The job is to press a PTFE seal down inside an injection port and lead a needle to it.

Measure from the port body's top face. The body is tapped M8 x 1.25 to 18.5 mm deep and continues as a 6.8 mm bore. The seal's upper face is 20 mm down, 6.75 mm across with a 2.4 mm conical mouth. The seal settles in use, so the nut needs some travel left.

A sprung guide foot lands on this part before the needle. Its 90 degree cone, 13 mm at the mouth, is made for vial caps, so it expects a round edge of 11 mm with its top 5 mm above the body. A 1.6 mm sleeve projects 5.9 mm below the foot's face, and the 0.7 mm needle goes on through it to the seal.

Water, alcohols and acetonitrile wet it. It is tightened with a spanner. 200 a year.

The head imitates a vial cap: 11 mm round, 4 mm high, with a 0.5 mm chamfer that lies in the foot's cone.

Under the head the nut is 21 mm long, against 20 mm down to the seal. The head therefore stands 1 mm off the body, which puts its top at the required 5 mm and leaves 1 mm for retightening. Below the M8 thread a plain nose of 6.4 mm enters the 6.8 mm bore and presses the seal flat.

The through bore is 2 mm. It passes the 1.6 mm sleeve with 0.2 mm all round and is narrower than the seal's mouth, so the needle finds no step. A countersink to 5 mm catches the sleeve.

Two flats, 9 mm apart, take the spanner and leave enough of the round edge for the foot. I turn it from PEEK, which bears the solvents, and mill the flats.

The model, in build123d:

```python
"""Port nut. z = 0 is the underside of its head, 1 mm above the port body's top face; PORT_H and SEAL_Z are heights above the body's lower shoulder, 33 mm below that face."""

from build123d import *

PORT_H = 33
SEAL_Z = 8
SEAL_H = 5
PORT_NUT_FLATS = (9, 4)


def turned(outline, bore=0):
    """A round piece from its outline of (radius, z)."""
    with BuildPart() as piece:
        with BuildSketch(Plane.XZ):
            Polygon((bore / 2, outline[0][1]), *outline, (bore / 2, outline[-1][1]), align=None)
        revolve(axis=Axis.Z)
    return piece.part


def flats(top, across, height):
    """What is milled off a round piece for a spanner."""
    return [Pos(0, side * (across / 2 + 3), top - height / 2) * Box(20, 6, height, mode=Mode.PRIVATE) for side in (-1, 1)]


def stud(d, pitch, length):
    """The outline of a threaded end under a shoulder at z = 0: chamfer, thread, relief."""
    root, relief = d / 2 - 0.7 * pitch, max(1, 1.5 * pitch)
    return [(root, -length), (d / 2, d / 2 - root - length), (d / 2, -relief), (root, -relief), (root, 0)]


def head(d, height, edge=0.5):
    return [(d / 2, 0), (d / 2, height - edge), (d / 2 - edge, height)]


PORT_NUT_Z = PORT_H + 1
PORT_NUT_L = PORT_NUT_Z - SEAL_Z - SEAL_H
PORT_NUT_THREAD = 17.5
PORT_NUT = [(3.2, -PORT_NUT_L), (3.2, -PORT_NUT_THREAD - 0.8), (4, -PORT_NUT_THREAD), *stud(8, 1.25, PORT_NUT_THREAD)[2:], *head(11, 4)]

with BuildPart() as nut:
    add(turned(PORT_NUT, 2))
    with Locations((0, 0, 4)):
        CounterSinkHole(1, 2.5, counter_sink_angle=90)
    add(flats(4, *PORT_NUT_FLATS), mode=Mode.SUBTRACT)

result = nut.part
```
